This ring holds an ion source's second grid at −180 V. Heights run up from its grid face; angles share one zero.

- Sixteen balls on 444 mm press the 460 mm grid up; it bends over an edge at 424 mm, sloping 2.6° outside.
- Sixteen 8 mm balls on 424 mm, from 0°, centres 1.76 mm up, press another grid, 100 N each.
- Four 6 mm pins on 434 mm, from 33.75°, reach 5.2 mm up. They fix the angle but allow 1 mm radially.
- Eight 8 mm balls on 436 mm, from 11.25°, centres 11.2 mm up, 400 N each.
- Eight 8 mm insulating bushes pass on 406 mm, from 11.25°.
- M4 contact screw: radius 235, 153.5°, 4.5 mm up.
- Earthed: a 384 mm ring inside, a plate 10.9 mm up. Keep 2 mm away.
- Sputtered metal must not bridge the balls.
- About 400 °C, vacuum; 40 a year.

Sixteen ball pockets and four pin slots have to agree with each other, so the ring is turned from 304 plate and then milled, with all of these cut from the grid face in one set-up.

That face is flat out to 424 mm and then rises at 2.6°, which gives the grid its slope. The ring is 8 mm thick. The upper balls rest on the rims of 4.8 mm holes and sink in by 0.8 mm, which leaves 2.9 mm to the earthed plate.

The lower balls sit in 8.05 mm pockets, 5.76 mm deep. Round each mouth a 10 mm relief, 1.4 mm deep, shades part of the ball from sputtered metal, so the coating cannot join up.

The pins run in radial slots 6.03 mm wide with 1 mm of travel each way.

A 388 mm bore keeps 2 mm from the earthed ring, and 11 mm holes leave 1.5 mm round the bushes.

The part in FreeCAD (millimetres):

```python
"""Accelerator support."""

import FreeCAD as App
import Part
from FreeCAD import Vector
from math import cos, radians, sin, sqrt


def polar(r, angle):
    return r * cos(radians(angle)), r * sin(radians(angle))


def angles(n, start):
    return [start + 360 * i / n for i in range(n)]


def bolt_circle(d, n, start=0):
    return [polar(d / 2, a) for a in angles(n, start)]


PITCH = {2: 0.4, 3: 0.5, 4: 0.7, 5: 0.8, 6: 1, 8: 1.25}
ACCEL_ANGLE = 180 - 26.5
GRID_T = 0.8
GRID_GAP = 0.9
INNER_PCD, OUTER_PCD, DISH = 424, 444, 0.45
CONE = DISH / (OUTER_PCD - INNER_PCD)  # for each mm of diameter
BALL_D, BALL_POCKET, BALL_PASS, BALL_SLOT, SHADOW = 8, 8.05, 10, (7, 4), 1.4
SCREEN_BALLS = bolt_circle(INNER_PCD, 16)
GRID_POCKET = (BALL_D + sqrt(BALL_D**2 - BALL_SLOT[1] ** 2)) / 2 - GRID_T - GRID_GAP
KEY_POCKET = 6.03
KEYS = bolt_circle(434, 4, 33.75)
GROWTH = 1
SPACER_BALLS = bolt_circle(436, 8, 11.25)
BALL_SEAT = 4.8
SEAT_DEPTH = 2
CLAMPS = bolt_circle(406, 8, 11.25)
BUSH_PASS = 11
SUPPORT_T = 8
ACCEL_RING_D = 470
ACCEL_BORE = 388
STRAP_TAP = 11
CONTACT_H = 4.5  # from a support's grid face
ACCEL_CONTACT = Vector(*polar(ACCEL_RING_D / 2, ACCEL_ANGLE), CONTACT_H)


def coned(edge, d, height):
    """The outline of a ring whose underside rises from a circle outward."""
    return [(edge / 2, 0), (d / 2, CONE * (d - edge)), (d / 2, height)]


ACCEL_OUTSIDE = coned(INNER_PCD, ACCEL_RING_D, SUPPORT_T)


def section(outline):
    """The face between an outline and the axis."""
    points = [*outline, (0, outline[-1][1]), (0, outline[0][1])]
    points.append(points[0])
    return Part.Face(Part.makePolygon([Vector(r, 0, z) for r, z in points]))


def radial_slots(points, width, height):
    slots = []
    for x, y in points:
        centre = Vector(x, y, 0)
        out = Vector(x, y, 0).normalize()
        side = Vector(-out.y, out.x, 0) * (width / 2)
        tip = out * (width / 2)
        outer = centre + out * GROWTH
        inner = centre - out * GROWTH
        edges = [
            Part.LineSegment(inner - side, outer - side).toShape(),
            Part.Arc(outer - side, outer + tip, outer + side).toShape(),
            Part.LineSegment(outer + side, inner + side).toShape(),
            Part.Arc(inner + side, inner - tip, inner - side).toShape(),
        ]
        slots.append(Part.Face(Part.Wire(edges)).extrude(Vector(0, 0, height)))
    return slots


def holes(points, d, height, z=0):
    return [Part.makeCylinder(d / 2, height, Vector(x, y, z)) for x, y in points]


def tapped(mouth, inward, d, depth):
    start = mouth - inward  # 1 mm outside the curved face
    return [
        Part.makeCylinder(d / 2, depth + 1, start, inward),
        Part.makeCylinder((d - PITCH[d]) / 2, depth + 3 * PITCH[d] + 1, start, inward),
    ]


part = section(ACCEL_OUTSIDE).revolve(Vector(0, 0, 0), Vector(0, 0, 1), 360)
part = part.cut(Part.makeCylinder(ACCEL_BORE / 2, SUPPORT_T))
part = part.cut(holes(SCREEN_BALLS, BALL_POCKET, GRID_POCKET))
part = part.cut(holes(SCREEN_BALLS, BALL_PASS, SHADOW))
part = part.cut(radial_slots(KEYS, KEY_POCKET, GRID_POCKET))
part = part.cut(radial_slots(KEYS, BALL_PASS, SHADOW))
part = part.cut(holes(SPACER_BALLS, BALL_SEAT, SEAT_DEPTH, SUPPORT_T - SEAT_DEPTH))
part = part.cut(holes(CLAMPS, BUSH_PASS, SUPPORT_T))
part = part.cut(tapped(ACCEL_CONTACT, Vector(*polar(-1, ACCEL_ANGLE), 0), 4, STRAP_TAP))

result = part.removeSplitter()
Part.show(result)
```
